- Job: stop the non-turning ring of a model helicopter's swashplate from rotating, while it slides up and down and tilts.
- The ring carries a steel pin, 1.5 mm thick, pointing straight aft. Its tip is 24.6 mm from the mast's axis; the ring itself reaches 17.2 mm.
- Below is an aluminium block, 5 mm thick. It has a round-ended pocket right through, 6.1 mm across the machine and 2.5 mm fore and aft, centred 20.5 mm behind the mast. The block clamps whatever stands in it.
- Heights from the block's underside: the pin's mean position is 22.8 mm, and it moves 9 mm up and down.
- Side force from the pin: about 2 N, at any height.
- Play at the pin turns into unwanted control movement, so keep it small.
- Dry running, outdoors, 1,000 a year.

The pin needs a smooth upright track that runs dry, so this is a flat PA6 moulding, 37 mm tall, 6 mm wide and 2.4 mm thick, gated at its foot.

The slot is 1.7 mm wide, which leaves the pin 0.1 mm on each side. It lets the pin travel 9.4 mm down and 10.3 mm up, just beyond the 9 mm asked for. The top stays closed, which ties the two legs together.

The lowest 5.3 mm has rounded ends and forms a tenon of 6 x 2.4 mm for the pocket, with 0.1 mm of play before it is clamped.

With the pin at its highest, 2 N acts about 19 mm above the slot's foot. Even if one leg of 2.15 x 2.4 mm took it all, the stress would be about 20 MPa, which nylon carries. The long edges are rounded by 0.45 mm.

CAD program (build123d, mm):

```python
"""Swash guide. About the middle of the block's pocket, 20.5 mm behind the mast's axis; x aft, z up from the block's underside."""

import math
from build123d import *

BLOCK_H = 5
X = Vector(1, 0, 0)
Z = Vector(0, 0, 1)
CUT = Mode.SUBTRACT


def front(x=0):
    """Sketch in y and z."""
    return Plane.YZ.offset(x)


def outline(corners, plane=Plane.XY):
    """A polygon; a third number rounds that corner."""
    with BuildSketch(plane) as sketch:
        Polygon(*[c[:2] for c in corners], align=None)
        for c in corners:
            if len(c) > 2:
                fillet(sketch.vertices().sort_by_distance((c[0], c[1], 0))[0], c[2])
    return sketch.sketch


def oblong(u0, u1, v0, v1, r=0, plane=Plane.XY):
    return outline([(u, v, r) if r else (u, v) for u, v in ((u0, v0), (u1, v0), (u1, v1), (u0, v1))], plane)


def lever(discs, plane=Plane.XY):
    """Discs (u, v, radius), each joined to the next by their tangents."""
    with BuildSketch(plane) as sketch:
        for u, v, r in discs:
            with Locations((u, v)):
                Circle(r)
        for (u0, v0, r0), (u1, v1, r1) in zip(discs, discs[1:]):
            way, spread = math.atan2(v1 - v0, u1 - u0), math.acos((r0 - r1) / math.hypot(u1 - u0, v1 - v0))
            Polygon(*[(u + r * math.cos(way + s), v + r * math.sin(way + s))
                      for u, v, r, s in ((u0, v0, r0, -spread), (u1, v1, r1, -spread), (u1, v1, r1, spread), (u0, v0, r0, spread))], align=None)
    return sketch.sketch


def pad(sketch, way, mode=Mode.ADD, taper=0):
    extrude(sketch, amount=way.length, dir=way.normalized(), mode=mode, taper=taper)


with BuildPart() as guide:
    pad(outline([(-3, 0, 0.5), (3, 0, 0.5), (3, 37, 2.9), (-3, 37, 2.9)], front(-1.2)), X * 2.4)
    fillet(guide.edges().filter_by(lambda e: abs(abs(e.center().X) - 1.2) < 1e-3), 0.45)
    pad(lever([(0, 13.5, 0.85), (0, 33, 0.85)], front(-1.2)), X * 2.4, CUT)
    pad(oblong(-2, 2, -4, 4) - lever([(0, -1.8, 1.2), (0, 1.8, 1.2)]), Z * (BLOCK_H + 0.3), CUT)  # tenon

result = guide.part
```
